This panel closes the back of a benchtop robot's base and carries its connections. Positions are (across from the middle, up from the lower edge), in mm; plus is to the right as seen from the robot's front.

- Outline to match the side covers: 529 wide, 109 high, upper corners R20.
- Frame behind it: M4 threads at (±245, 33), (±245, 59) and (±40, 46).
- Side covers: M4 threads at (±185, 97.5) and (±215, 97.5).
- Fan, 40 mm square, blowing out at (-190, 46); M3 threads on a 32 mm square. No opening there wider than 4 mm.
- Mains inlet, body 47 x 27, at (190, 46); M3 screws 58 apart.
- Round sockets, 12 mm, at (±95, 46).
- Air filter: M3 screws at (±27, 101).
- Inlet and filter are changed from outside.
- The panel must be earthed.
- Indoors; 300 a year.

Everything bolts to one plane, so the panel stays flat: 1.5 mm DC01, laser cut in one pass and powder coated. At 300 a year a punching tool would not pay, and the laser makes every opening anyway.

The frame supports the sheet through six M4 holes, and four more draw the side covers up to it. Inlet and filter are changed from outside, so their four screws get 4.2 mm holes for M3 clinch nuts. A 4 mm hole takes a pressed earth stud, with the coat left off round it.

The fan blows through six upright slots, 3.5 mm wide at 6 mm pitch. They get shorter toward the sides to follow the round fan. Together they open about 136.8 × 3.5 + 6 × 9.6 = 536 mm². The bars between them are 2.5 mm wide.

The part in OpenSCAD (millimetres):

```openscad
// Rear panel, where it stands on the robot: its lower edge is at z = 18, its inner face at y = 120 and its outer face at y = 121.5; x runs to the right as seen from the front.

$fn = 96;

SIDES = [-1, 1];
CLEAR_3 = 3.4;
CLEAR_4 = 4.5;
CLINCH_HOLE_3 = 4.2;

function pairs(a, b) = [for (i = SIDES, j = SIDES) [i * a, j * b]];

SHEET = 1.5;
SPAN = 530;
SHELL_REAR = 120;
SHELL_LOW = 18;
DECK = 127;
SHOULDER_R = 20;
COVER_PLAY = 0.5;
SHELL_W = SPAN - 2 * COVER_PLAY;
FOOT_H = 20;
FLOOR_T = 6;
FLOOR = FOOT_H + FLOOR_T;
DUCT_Z = 38;
FAN_X = -190;  // on the rear panel
SOCKET_X = 95;
INLET_X = 190;
DUCT_LEVEL = FLOOR + DUCT_Z;

// Places on the panel are [x, z].
COVER_LUG_SCREWS = [for (i = SIDES, s = SIDES) [i * 200 + s * 15, DECK - SHEET - 10]];
REAR_SCREWS = [for (p = concat(pairs(245, 13), [[-40, 0], [40, 0]])) [p.x, DUCT_LEVEL + p.y]];
FAN_SCREWS = [for (p = pairs(16, 16)) [FAN_X + p.x, DUCT_LEVEL + p.y]];
INLET_W = 47;
INLET_H = 27;
INLET_SCREWS = [for (s = SIDES) [INLET_X + s * 29, DUCT_LEVEL]];
PANEL_STUD = [130, 115];
SOCKET_D = 12;  // GX12 circular socket
FILTER_SCREWS = [for (s = SIDES) [s * 27, 114 + 5]];
PANEL_SCREWS = concat(INLET_SCREWS, FILTER_SCREWS);

module drill(places, d) {
    for (p = places)
        translate(p) circle(d = d);
}

// An upright slot; length is between the centres of its ends.
module slot(length, width) {
    hull()
        for (s = SIDES)
            translate([0, s * length / 2]) circle(d = width);
}

module shell_outline() {
    hull() {
        translate([-SHELL_W / 2, SHELL_LOW])
            square([SHELL_W, DECK - SHOULDER_R - SHELL_LOW]);
        for (s = SIDES)
            translate([s * (SHELL_W / 2 - SHOULDER_R), DECK - SHOULDER_R])
                circle(r = SHOULDER_R);
    }
}

module panel() {
    translate([0, SHELL_REAR + SHEET, 0])
        rotate([90, 0, 0])
            linear_extrude(SHEET)
                difference() {
                    shell_outline();
                    drill(concat(REAR_SCREWS, COVER_LUG_SCREWS), CLEAR_4);
                    drill(FAN_SCREWS, CLEAR_3);
                    for (x = [-15 : 6 : 15])
                        translate([FAN_X + x, DUCT_LEVEL])
                            slot(30 - abs(x) * 0.8, 3.5);
                    translate([INLET_X, DUCT_LEVEL])
                        square([INLET_W + 0.6, INLET_H + 0.6], center = true);
                    drill(PANEL_SCREWS, CLINCH_HOLE_3);
                    drill([PANEL_STUD], 4);
                    drill([for (s = SIDES) [s * SOCKET_X, DUCT_LEVEL]], SOCKET_D + 0.2);
                }
}

panel();
```
